Each middle wheel of a rail cart runs in a swing arm under a coil spring. A post inside the spring keeps it in place and limits the arm both ways. Heights are measured down from the underside of the frame's spring pad.
- Pad: 15 mm plate with a 22.5 mm hole.
- Spring: 50 inside, 109.5 long as fitted.
- Spring seat on the arm: 15 mm plate with a 28 mm hole. Its upper face is at 109.5 when the arm is level. The arm pivots 310 to one side, at a height of 104.
- The seat may rise about 22 and drop about 6, measured at the post.
- The arm goes on from below, so the lower stop must come off.
- Up to 7 kN on the upper stop.
- 40 a year.

One stepped bar does all three jobs. It is turned from 45 mm S235 bright bar, which leaves 2.5 mm of play inside the spring.

The thick part ends 86 mm below the pad. That is 23.5 mm above the level seat; because the seat tilts as it rises, it touches the shoulder's edge after about 22. The shoulder is wider than the 28 mm hole, so it stops the arm. Seated flat, 7 kN would press on it with only about 8 MPa, though the edge takes it first.

Below the shoulder a 22 mm stem passes through the seat, with 3 mm of room all round for the arm's arc. It ends at 131 mm, 6.5 below the seat. An M12 thread, 25 deep, takes a bolt and a large washer there as the removable lower stop.

At the top a 22 mm spigot, 12 long, centres the post in the pad for welding.

The part in CadQuery (millimetres):

```python
"""Spring post."""

import cadquery as cq

GUIDE_D, GUIDE_L, GUIDE_EDGE, GUIDE_STEM, GUIDE_STEM_L, GUIDE_SPIGOT_L, GUIDE_TAP = 45, 86, 1, 22, 45, 12, 25  # the post in the spring: its shoulder is the upper stop
TAP_ROOM = 4  # a blind hole is drilled this much deeper than its thread


def make_spring_post():
    end = GUIDE_L + GUIDE_STEM_L
    stem = (
        cq.Workplane("XY", origin=(0, 0, -GUIDE_SPIGOT_L))
        .circle(GUIDE_STEM / 2)
        .extrude(GUIDE_SPIGOT_L + end)
        .faces("<Z or >Z")
        .edges()
        .chamfer(GUIDE_EDGE)
    )
    return (
        cq.Workplane("XY")
        .circle(GUIDE_D / 2)
        .extrude(GUIDE_L)
        .faces(">Z")
        .edges()
        .chamfer(GUIDE_EDGE)
        .union(stem)
        .faces(">Z")
        .workplane(origin=(0, 0, end))
        .cboreHole(10.2, 12, GUIDE_TAP, GUIDE_TAP + TAP_ROOM)  # M12
    )


result = make_spring_post()
```
